The 25 mm rear plate of a vacuum chamber carries a driven roller that must stay parallel to its neighbours within 0.2 mrad when the chamber is pumped out. The plate needs a level stiffener beside that roller's drive.

Heights are from the chamber's centre; depths from the plate's outer face.

- Two upright ribs, 30 mm thick and 280 mm deep, stand 590 mm apart, face to face. The stiffener must pass its load to them.
- The drive's axis is at height 475, 95 mm from the left rib.
- Free band for the stiffener: heights 325 to 385, between water fittings and the drive's flange.
- Its share of the air load is a strip 165 mm high: 0.101 × 165 × 590 = 9.8 kN.
- Five sensor leads, 4.2 mm thick, run along it and need holding about every 100 mm.
- Plate and ribs are 304L, welded, then pickled; 20 a year.

Stiffness decides this part, not strength. It is a plain plate on edge, 590 mm long, 280 mm deep and 20 mm thick, that fills the space between the upright ribs and meets them over their full depth.

As a simply supported beam on its own, it bends by 5 × 9800 × 590³ / (384 × 193,000 × 36.6 million) = 0.004 mm under its 9.8 kN. It is only about twice as long as it is deep, so shear adds 1.2 × 9800 × 590 / (8 × 75,000 × 5600) = 0.002 mm, which makes 0.006 mm in all. The stress is only about 3 MPa. Depth counts by its cube in bending, and in proportion in shear: a rib 100 mm deep would by itself give 0.087 mm, so it would be 15 times less stiff.

The material is 304L like the plate and ribs, so the welds match and the whole assembly can be pickled together.

Four 8 mm holes, 100 mm apart and 12 mm from the rear edge, take cable ties for the sensor leads. So near the edge, a short tie reaches round it.

The outline is laser cut, and the holes are drilled before welding.

The model, in FreeCAD:

```python
"""Cross rib.

x runs from midway between the upright ribs, y rearward from the plate's outer face.
z points up from the rib's mid-thickness, which lies at height 355.
"""

import FreeCAD as App
import Part
from FreeCAD import Vector


def row(count, pitch):
    return [(k - (count - 1) / 2) * pitch for k in range(count)]


RIB_T = 20
SPINE_US = (-510, 110, 400)
SPINE_T = 30
SPINE_H = 280
LIVE_W = SPINE_US[1] - SPINE_US[0] - SPINE_T  # the gap between the two upright ribs
TURN_D = 100
FESTOON = row(5, TURN_D)
TIE_HOLE = 8
TIE_IN = 12
CROSS_RIB_TIES = [u + TURN_D / 2 for u in FESTOON[:-1]]


plate = Part.makeBox(LIVE_W, SPINE_H, RIB_T, Vector(-LIVE_W / 2, 0, -RIB_T / 2))
holes = [
    Part.makeCylinder(TIE_HOLE / 2, RIB_T, Vector(x, SPINE_H - TIE_IN, -RIB_T / 2))
    for x in CROSS_RIB_TIES
]
plate = plate.cut(holes)

result = plate
Part.show(result)
```
